The rear end of a 60 mm aluminium barrel needs a housing that carries an electrical and air coupling and turns its lines down under the barrel. The barrel offers a 54 mm bore, 8 mm deep, with a 38 mm wide notch in its underside that is open at the end, and four countersunk holes for M3 screws 4 mm before the end, 7 and 24 degrees below the middle on each side; the coupling's 28 mm neck enters the housing's rear face by 4 mm, 34.5 mm behind the barrel's end, and a separate flange holds it there with M4 screws at the corners of a 30 mm square. Lines are fixed to the coupling first, their free ends, among them a 22 mm wide cable lug, are drawn through the housing, and they cannot be threaded once it is on the barrel; the hose pack tugs with 100 N in any direction 31 mm behind the rear face, and the housing may not exceed the barrel's 60 mm; 400 a year.

Lines that are already fitted decide the shape: the housing has to pass over them. I turn it from aluminium bar and mill a 38 mm notch in the underside, open at the front and 14.5 mm long, which continues the barrel's own.

A 53.9 mm spigot fills the 8 mm of bore. Its wall is 2.95 mm and takes four radial M3 screws. A sideways tug gives 100 x 65.5 mm = 6.6 N m at this joint, about 120 N across the spigot's diameter, which two screws share. A downward tug is harder on them, as all four sit below the middle: the housing tips on its shoulder beside the notch, only 19 and 12 mm below the two pairs. The upper two then take 6550 x 19 / (2 x (19² + 12²)) = 123 N each, or 25 MPa in an M3 thread's 5 mm², which they carry easily.

Outside, the body tapers from 59 to 52 mm and ends at 50 mm. Inside, 48 mm narrows to 33 mm, which leaves the lines room to bend and a solid ring at the rear for four M4 threads, 8.2 mm deep. The last 4 mm are bored to 28 mm to centre the coupling's neck.

CAD program (build123d, mm):

```python
"""Rear section.

y runs rearward along the barrel's axis from the spigot's front face, so the barrel's end is at y = 8 and the rear face at y = 42.5; z is up.
Names that end in _Y or _END are stations along the whole head, where the spigot's front face is at 183.5.
"""

from dataclasses import dataclass
from math import cos, radians, sin, tan
from build123d import *

FRONT = (0, -1, 0)
SIDES = (-1, 1)
PITCH = {2: 0.4, 3: 0.5, 4: 0.7, 5: 0.8, 6: 1, 8: 1.25}
DRILL_POINT = 140
PLAY = 0.05
LEAD_IN = 0.5


@dataclass
class Drilling:
    """A hole from its mouth; depth is that of the full diameter."""

    at: tuple
    along: tuple
    d: float
    depth: float
    thread: float = 0
    thread_depth: float = 0
    pitch: float = 0
    reamed: bool = False
    through: bool = False
    sink: float = 0  # countersink diameter
    seat: tuple = ()  # counterbore diameter and depth


def tapped(at, along, m, length, pitch=0, through=False, **more):
    pitch = pitch or PITCH[m]
    return Drilling(at, along, m - pitch, length if through else length + 2 * pitch, m, length, pitch, through=through, **more)


def clock(r, angle, y=0):
    return (r * cos(radians(angle)), y, r * sin(radians(angle)))


def stepped(*rows, start=0, ends=(LEAD_IN, LEAD_IN), inside=False):
    """(diameter, y) corners of a turned outline. A row is (diameter, y where it ends), and a cone adds its end diameter."""
    corners = []
    for d, end, *cone in rows:
        corners += [(d, start), (cone[0] if cone else d, end)]
        start = end
    way = 2 if inside else -2
    (d0, y0), (d1, y1) = corners[0], corners[-1]
    corners = [(d0 + way * ends[0], y0), (d0, y0 + ends[0]), *corners[1:-1], (d1, y1 - ends[1]), (d1 + way * ends[1], y1)]
    return list(dict.fromkeys(corners))


def bored(*rows, **more):
    return stepped(*rows, inside=True, **more)


BARREL_D = 60
BARREL_END = 191.5
REAR_SEAT_D = 54
REAR_CARRIER_Y = 111
REAR_CARRIER_L = 12
FLAT_CORNER = 4.5
NOTCH_W, NOTCH_FROM_Y, NOTCH_TO_Y = 38, 168, 198  # the lines pass through the underside here; open at the joint, so that the rear section goes on with its lines fitted
CUP_Y = REAR_CARRIER_Y + REAR_CARRIER_L
CUP_L = 60.5
TAIL_Y, TAIL_END = CUP_Y + CUP_L, 226
TAIL_SCREWS = [(TAIL_Y + 4, a) for a in (187, 204, 336, 353)]
COUPLING_D = 28
COUPLING_NECK = 4
FLANGE_SCREWS = [(s * 15, t * 15) for s in SIDES for t in SIDES]
TAIL_L, TAIL_SPIGOT = TAIL_END - TAIL_Y, BARREL_END - TAIL_Y
TAIL_OUT = stepped((REAR_SEAT_D - 2 * PLAY, TAIL_SPIGOT), (BARREL_D - 1, TAIL_SPIGOT + 2), (BARREL_D - 1, 30, 52), (50, TAIL_L))
TAIL_IN = bored((48, 20.5), (48, 31.5, 33), (33, TAIL_L - COUPLING_NECK), (COUPLING_D, TAIL_L))
TAIL_HOLES = [
    *[tapped((x, TAIL_L, z), FRONT, 4, 8.2) for x, z in FLANGE_SCREWS],
    *[tapped(clock(REAR_SEAT_D / 2, a, y - TAIL_Y), clock(-1, a), 3, 3.5, through=True) for y, a in TAIL_SCREWS],
]


def half_section(outside, inside=()):
    """The face that is revolved about Y for a turned piece."""
    y0, y1 = outside[0][1], outside[-1][1]
    inside = list(inside) or [(0, y0), (0, y1)]
    if inside[-1][1] < y1:
        inside += [(0, inside[-1][1]), (0, y1)]
    return Face(Wire.make_polygon([(d / 2, y, 0) for d, y in outside + inside[::-1]]))


def drill(holes):
    """Cuts holes into the part that is being built."""
    cuts = []
    for h in holes:
        corners = [(h.d, 0), (h.d, h.depth)]
        if h.thread:
            corners = [(h.thread, 0), (h.thread, h.thread_depth)] + ([(h.d, h.thread_depth), (h.d, h.depth)] if h.depth > h.thread_depth else [])
        if h.reamed and not h.through:
            corners += [(h.d - 0.2, h.depth), (h.d - 0.2, h.depth + 0.6)]
        mouth = corners[0][0]
        if h.seat:
            corners = [(h.seat[0], 0), h.seat] + ([(mouth, h.seat[1]), *corners[1:]] if h.depth else [])
        if h.sink:
            corners = [(h.sink, 0), (mouth, (h.sink - mouth) / 2), *corners[1:]]
        d, depth = corners[-1]
        tip = depth if h.through else depth + d / 2 / tan(radians(DRILL_POINT / 2))
        section = Face(Wire.make_polygon([(d / 2, 0, z) for d, z in [(0, 0), *corners, (0, tip)]]))
        cuts.append(Plane(h.at, z_dir=h.along) * Solid.revolve(section, 360, Axis.Z))
    if cuts:
        add(cuts, mode=Mode.SUBTRACT)


def span(x0, x1, y0, y1, corner=0, mode=Mode.ADD):
    """A rectangle between limits, in the sketch that is being built."""
    with Locations(((x0 + x1) / 2, (y0 + y1) / 2)):
        if corner:
            RectangleRounded(abs(x1 - x0), abs(y1 - y0), corner, mode=mode)
        else:
            Rectangle(abs(x1 - x0), abs(y1 - y0), mode=mode)


with BuildPart() as piece:
    revolve(half_section(TAIL_OUT, TAIL_IN), Axis.Y)
    with BuildSketch():
        span(-NOTCH_W / 2, NOTCH_W / 2, NOTCH_FROM_Y - TAIL_Y, NOTCH_TO_Y - TAIL_Y, FLAT_CORNER)
    extrude(amount=-BARREL_D / 2, mode=Mode.SUBTRACT)
    drill(TAIL_HOLES)

result = piece.part
```
